Cover for the middle segment of a robot thumb, 300 a year. It is slid on over the tip core and its touch array, before the soft tip is bonded on, and must be removable with one tool.

Origin on the segment's lower joint pin; y to the back, z to the tip.
- Segment core: 7.9 mm wide, narrower above z = 15, front face y = -4.7, back face y = 7.1, with an M2 thread at z = 16.5. A stop heel reaches y = 9 near z = 9. Below z = 11 a horn slopes forward from the front face, to y = -7.1 at z = 7.
- Tip core, which must pass through: 10 mm wide, y -3.8 to 6.5.
- Upper joint: z = 31, pin ends at x = ±5. The soft tip folds 31° there, and the tip core's crank, with the strut on it, swings back to y = 7.1.
- Casing of the segment below: round bosses of 7.3 mm radius about the lower pin and, behind the pin, a flat end 7.6 mm above it, which falls 3° to the back when the thumb is open. Your part turns 40° against them.
- A flat lead, 1 mm wide, runs at x < 0, near y = 1.2, out to x = -7.2 below z = 7.5.
- A 1.5 mm key must reach a worm whose line passes 10.5 mm behind the lower pin and leans back 9° when the thumb is open.

People will touch it, but it carries no drive load.

The widest thing that passes through is the tip core, not the segment itself, so the channel is 10.4 mm wide for a 10 mm core. PA12 powder printing gives this channel, the local reliefs and the slanted key slot in one piece, with no mould to pay for at 300 a year.

The lower end is cut back to 8.4 mm radius about the joint, which clears the 7.3 mm bosses by 1.1 mm as the thumb bends. Behind the joint it is cut straight, at least 0.3 mm clear of the casing's flat end with the thumb open. The outside narrows from about 21 mm there to about 16 mm at the upper joint. Two lugs of 4.4 mm radius stand over that joint's pin ends, with a 2.4 mm hole through each.

Inside, one pocket clears the stop heel by 0.2 mm, another clears the horn, and a groove takes the flat lead. The key slot is 2.4 mm wide and leans 7.5°, so it already passes the key with the thumb open. One countersunk M2 screw from behind holds the sleeve.

The screw's key alone does not free it past a soft tip that is bonded all over: that tip goes on after the sleeve, is 16.8 mm wide and does not pass the 10.4 mm channel. So the soft tip's designer is asked to bond it with a single spot of silicone sealant, 5 mm across, on the back of the tip core, clear of the touch array. Such sealant shears at about 1 to 2 MPa, so the spot's 20 mm² give way at 20 to 40 N. A hand can pull that, and the key is the only tool. The price is that a hard snag can pull the soft tip off too. It is bonded on again once the sleeve is back in place.

The part in FreeCAD (millimetres):

```python
"""Thumb sleeve."""

import math
import FreeCAD as App
import Part
from FreeCAD import Vector

THUMB_KINK = 3
THUMB_MIDDLE = 31
CLEAR = {1.6: 1.8, 2: 2.4, 3: 3.4}
SUNK_HEAD = {2: 4.48, 3: 6.72}  # ISO 10642
MODULE = 0.5
WORM_D = 6
KEY_WAY = 2.4
FINGER_TEETH = 30
FINGER_CENTRES = (WORM_D + MODULE * FINGER_TEETH) / 2
CASE_HALF = 6
OVERRUN = 1.5  # degrees from the end of a range to its metal stop
HUB_HALF = 3.95
OUTER_HALF = 5
INNER_HALF = 3.5
CORE_FRONT = -4.7
CORE_BACK = 7.1
SHOULDER = 7.5
THUMB_SCREW = 16.5
SCREW_SEAT = 8.6
FLEX_WIDTH = 1
FLEX_Y = 1.2
FLEX_JOG = 3.5
SLIDE = 0.2  # room between a sleeve and what it slides over
BOSS_TOP, BOSS_GAP = 8.3, 0.3  # round bosses over the joint pins
CRANK_ROOM = (0.3, 3)
STAGE_TILT = 6  # lean of the worm's line against the segment below
SHELL_END = 7.6
THUMB_LUG_R = 4.4
HEEL_REACH = 9
THUMB_HUB = 15
THUMB_SLEEVE = [(4, -10.8, 10.8, -9.6, 18.2, 0, 0.82, 0.8, 0), (12, -10, 10, -8.5, 14.6, 0, 0.82, 0.78, 0),
                (21, -9, 9, -7.3, 11.7, 1, 0.82, 0.78, 0), (THUMB_MIDDLE + 1.5, -8.1, 8.1, -6.1, 9.4, 1, 0.85, 0.84, 0)]


def turned(point, angle):
    c, s = math.cos(math.radians(angle)), math.sin(math.radians(angle))
    return point[0] * c - point[1] * s, point[0] * s + point[1] * c


def outline(*nodes):
    """A face of lines and tangent arcs through corners, each (u, v) or (u, v, radius)."""
    corners = [Vector(node[0], node[1], 0) for node in nodes]
    bends = []
    for k, node in enumerate(nodes):
        corner = corners[k]
        if len(node) == 2:
            bends.append([corner])
            continue
        r = node[2]
        before = (corners[k - 1] - corner).normalize()
        after = (corners[(k + 1) % len(corners)] - corner).normalize()
        half = before.getAngle(after) / 2
        back = r / math.tan(half)
        middle = corner + (before + after).normalize() * (r / math.sin(half) - r)
        bends.append([corner + before * back, middle, corner + after * back])
    edges = []
    for bend, following in zip(bends, bends[1:] + bends[:1]):
        if len(bend) == 3:
            edges.append(Part.Arc(*bend).toShape())
        edges.append(Part.makeLine(bend[-1], following[0]))
    return Part.Face(Part.Wire(edges))


def box(x0, x1, y0, y1, z0, z1):
    return Part.makeBox(x1 - x0, y1 - y0, z1 - z0, Vector(x0, y0, z0))


def pad(sketch, half):
    """Extrudes a sketch of (y, z) from -half to half along x."""
    across = App.Placement(Vector(-half, 0, 0), App.Rotation(Vector(1, 1, 1), 120))
    return sketch.transformed(across.toMatrix()).extrude(Vector(2 * half, 0, 0))


def section(z, x0, x1, y0, y1, mid, front, back, slope):
    x = (x0 + x1) / 2
    ring = [Vector(u, v, z + slope * v) for u, v in ((x1, mid), (x1, y1), (x, y1), (x0, y1), (x0, mid), (x0, y0), (x, y0), (x1, y0), (x1, mid))]
    edges = []
    for k, full in enumerate((back, back, front, front)):
        a, corner, b = ring[2 * k:2 * k + 3]
        curve = Part.BezierCurve()
        curve.setPoles([a, a + (corner - a) * full, b + (corner - b) * full, b])
        edges.append(curve.toShape())
    return Part.Wire(edges)


def skin(rows):
    return Part.makeLoft([section(*row) for row in rows], True, False, False, 8)


def joint_bosses(length, r):
    """Domed bosses that cover the ends of a joint's pins."""
    bosses = []
    for side in (-1, 1):
        profile = outline((side * (OUTER_HALF + SLIDE), 0), (side * (OUTER_HALF + SLIDE), r), (side * (BOSS_TOP - 0.5), r, 0.8),
                          (side * BOSS_TOP, 0.45 * r, 12), (side * BOSS_TOP, 0))
        boss = profile.revolve(Vector(0, 0, 0), Vector(1, 0, 0), 360)
        bosses.append(boss.translated(Vector(0, 0, length)))
    return bosses


def sleeve_channel(screw, front):
    """The way for the cores, the touch array and its lead, which the sleeve slides over from the tip, and the seat of its screw."""
    r = CLEAR[2] / 2
    lead = SUNK_HEAD[2] / 2 - r
    seat, down = Vector(0, SCREW_SEAT, screw), Vector(0, -1, 0)
    return [
        box(-OUTER_HALF - SLIDE, OUTER_HALF + SLIDE, front - SLIDE, CORE_BACK, -10, 60),
        box(-INNER_HALF - SLIDE, INNER_HALF + SLIDE, CORE_FRONT - SLIDE, 0, -10, 60),
        Part.makeCylinder((SUNK_HEAD[2] + SLIDE) / 2, 25 - SCREW_SEAT, Vector(0, 25, screw), down),
        Part.makeCylinder(r, SCREW_SEAT, seat, down),
        Part.makeCone(r + lead, r, lead, seat, down),
    ]


def crank_room(length, half):
    """The relief inside a sleeve's back, which the next core's crank and its strut's eye swing through."""
    depth, reach = CRANK_ROOM
    return box(-half - SLIDE, half + SLIDE, 0, CORE_BACK + depth, length - reach, length + reach)


def key_slot(least_bend):
    """The slot in a sleeve's back, through which the release key reaches the top of the worm."""
    slot = box(-KEY_WAY / 2, KEY_WAY / 2, FINGER_CENTRES - KEY_WAY / 2, 25, -5, 40)
    return slot.rotated(Vector(0, 0, 0), Vector(1, 0, 0), -least_bend)


def flex_groove(face, y0, y1, z0, z1):
    """Room for the touch array's tail, beside a core or a gear case of this half width."""
    return box(-face - FLEX_WIDTH - BOSS_GAP, 0, y0, y1, z0, z1)


def pocket(shape, tools):
    for tool in tools:
        shape = shape.cut(tool)
    return shape.removeSplitter()


start = [turned((y, z), -THUMB_KINK) for y, z in ((25, SHELL_END + 3 * BOSS_GAP), (0, SHELL_END + BOSS_GAP), (-15, 5.5))]
notch = (-12, -3.6), (-3.4, -3, 1.8), (-3.4, 0), (12, 0), (12, 3), (-12, 3)

sleeve = pocket(skin(THUMB_SLEEVE), [
    pad(outline((-15, -5), (25, -5), *start), 15),
    Part.makeCylinder(SHELL_END + 0.8, 30, Vector(-15, 0, 0), Vector(1, 0, 0)),
    pad(outline(*notch), 12).translated(Vector(0, 0, THUMB_MIDDLE)),
])
sleeve = sleeve.fuse(joint_bosses(THUMB_MIDDLE, THUMB_LUG_R)).removeSplitter()
sleeve = pocket(sleeve, [
    Part.makeCylinder(CLEAR[2] / 2, 24, Vector(-12, 0, THUMB_MIDDLE), Vector(1, 0, 0)),
    *sleeve_channel(THUMB_SCREW, -4.2),
    crank_room(THUMB_MIDDLE, OUTER_HALF),
    pad(outline((-9, 5), (0, 5), (0, THUMB_HUB + SLIDE), (CORE_FRONT - SLIDE, THUMB_HUB + SLIDE), (CORE_FRONT - SLIDE, 11.7)), HUB_HALF + SLIDE),
    pad(outline((0, 5), (HEEL_REACH + SLIDE, 5), (HEEL_REACH + SLIDE, 9.2), (CORE_BACK, 10.9), (0, 10.9)), HUB_HALF + SLIDE),
    flex_groove(CASE_HALF, FLEX_Y - 1.8, FLEX_Y + 1.3, 0, SHOULDER + FLEX_JOG),
    key_slot(STAGE_TILT + THUMB_KINK - OVERRUN),
])

result = sleeve
Part.show(result)
```
